Inside a thin gear cup, this plate presses the cup's floor against a robot gearbox's output flange, under six M5 cap screws on a 22 mm circle at 12 kN each. Taking the floor's inner face as zero, the floor is 3 mm thick and rigid only within 32 mm diameter, a 14 mm bore runs through it and on through the flange to the open air, and three 4 mm dowels on a 25 mm circle end just below the face and must not work out. On the other side, in grease, a spinning hub of 16 mm diameter ends 10.7 mm away and the screw heads need 5 mm of that; the plate also centres the cup on the flange, and we make 2,000 a year.

Each M5 head presses on a ring from 5.7 to 8.5 mm diameter, 31 mm², so 12 kN gives 385 MPa. Aluminium 6061-T6 would yield under that. The plate is 42CrMo4, turned from bar, hardened to 40 HRC, and ground on its spigot and clamping face.

At 31.5 mm diameter it carries the heads, which reach 30.5 mm, and covers the dowels. Its edge is rounded by 0.5 mm, so it presses only within 30.5 mm and keeps off the flexing part of the floor. It is 2.5 mm thick, and with 5 mm heads that leaves 3.2 mm to the spinning hub.

The spigot is 13.98 mm in diameter and 6 mm long. It passes the 3 mm floor and enters the flange by another 3 mm, which centres one on the other. The 9 mm bore in the plate's back is blind. The screws' tapped holes also run through the flange to the open air, so the screws go in with thread lock, which seals them. So no grease leaves through the output.

CAD program (build123d, mm):

```python
"""Clamp plate, built about Z. The floor's inner face, the brief's zero, is at z = 22.5 here, and +Z points toward the flange."""

import math
from build123d import *

EDGE = 0.3  # usual edge break
LEAD = 0.5  # lead-in of pilots and bores
MOUTH = 0.2  # countersink of drilled and tapped holes, a side
POINT = 140  # of the carbide drills
PILOT_PLAY = 0.02  # comes off each ground pilot and spigot
OUTPUT_BACK_Z = 25.5
OUTPUT_BORE_D = 14  # H7 register for the load
CUP_PCD = 22
CUP_N = 6
CUP_HOLE_D = 5.3
BOSS_T = 3
BOSS_Z = OUTPUT_BACK_Z - BOSS_T  # the cup's floor
CLAMP_D, CLAMP_T, CLAMP_EDGE_R = 31.5, 2.5, 0.5
CLAMP_SPIGOT_L, CLAMP_BORE_D, CLAMP_BORE_DEPTH = 6, 9, 5.3  # the bore is blind, so that no grease leaves through the output


def polar(pcd, angle):
    return pcd / 2 * math.cos(math.radians(angle)), pcd / 2 * math.sin(math.radians(angle))


def spaced(count, start=0):
    return [start + 360 * k / count for k in range(count)]


CUP_HOLES = (CUP_PCD, spaced(CUP_N, 180 / CUP_N))


def at(pattern, z, flipped=False):
    """The places of a hole pattern at height z; flipped ones look toward -Z, where the hub is."""
    return [Location((*polar(pattern[0], a), z), (180 * flipped, 0, 0)) for a in pattern[1]]


def contour(corners):
    """A closed half section with its corners broken, as (r, z, radius of the arc that leads there, + to the left, or 0).
    A corner is (diameter, z), (diameter, z, "C", chamfer) or (diameter, z, "R", radius)."""
    points, nodes = [Vector(c[0] / 2, c[1]) for c in corners], []
    for k, (here, corner) in enumerate(zip(points, corners)):
        kind, size = corner[2:] or ("", 0)
        back, on = (points[k - 1] - here).normalized(), (points[(k + 1) % len(points)] - here).normalized()
        leg = size / math.tan(math.radians(back.get_angle(on)) / 2) if kind == "R" else size
        nodes.append((*tuple(here + back * leg)[:2], 0))
        if kind:
            nodes.append((*tuple(here + on * leg)[:2], math.copysign(size, on.cross(back).Z) * (kind == "R")))
    return nodes


def half_section(corners):
    """The sketch that a turned piece is revolved from."""
    nodes = contour(corners)
    with BuildSketch(Plane.XZ) as sketch:
        with BuildLine():
            for start, end in zip([nodes[-1], *nodes], nodes):
                if end[2]:
                    RadiusArc(start[:2], end[:2], -end[2])
                else:
                    Line(start[:2], end[:2])
        make_face()
    return sketch.sketch


def point_length(d):
    return d / 2 / math.tan(math.radians(POINT / 2))


def sunk_hole(d, depth=None):
    CounterSinkHole(d / 2, d / 2 + MOUTH, depth, 90)


CLAMP_SECTION = {
    "bore point": (0, BOSS_Z - CLAMP_T + CLAMP_BORE_DEPTH + point_length(CLAMP_BORE_D)),
    "bore end": (CLAMP_BORE_D, BOSS_Z - CLAMP_T + CLAMP_BORE_DEPTH),
    "bore back": (CLAMP_BORE_D, BOSS_Z - CLAMP_T, "C", EDGE),
    "back": (CLAMP_D, BOSS_Z - CLAMP_T, "C", EDGE),
    "edge": (CLAMP_D, BOSS_Z, "R", CLAMP_EDGE_R),
    "spigot root": (OUTPUT_BORE_D - PILOT_PLAY, BOSS_Z),
    "spigot": (OUTPUT_BORE_D - PILOT_PLAY, BOSS_Z + CLAMP_SPIGOT_L, "C", LEAD),
    "tip centre": (0, BOSS_Z + CLAMP_SPIGOT_L),
}

with BuildPart() as plate:
    revolve(half_section([*CLAMP_SECTION.values()]), Axis.Z)
    with Locations(*at(CUP_HOLES, BOSS_Z - CLAMP_T, True)):
        sunk_hole(CUP_HOLE_D, CLAMP_T)

result = plate.part
```
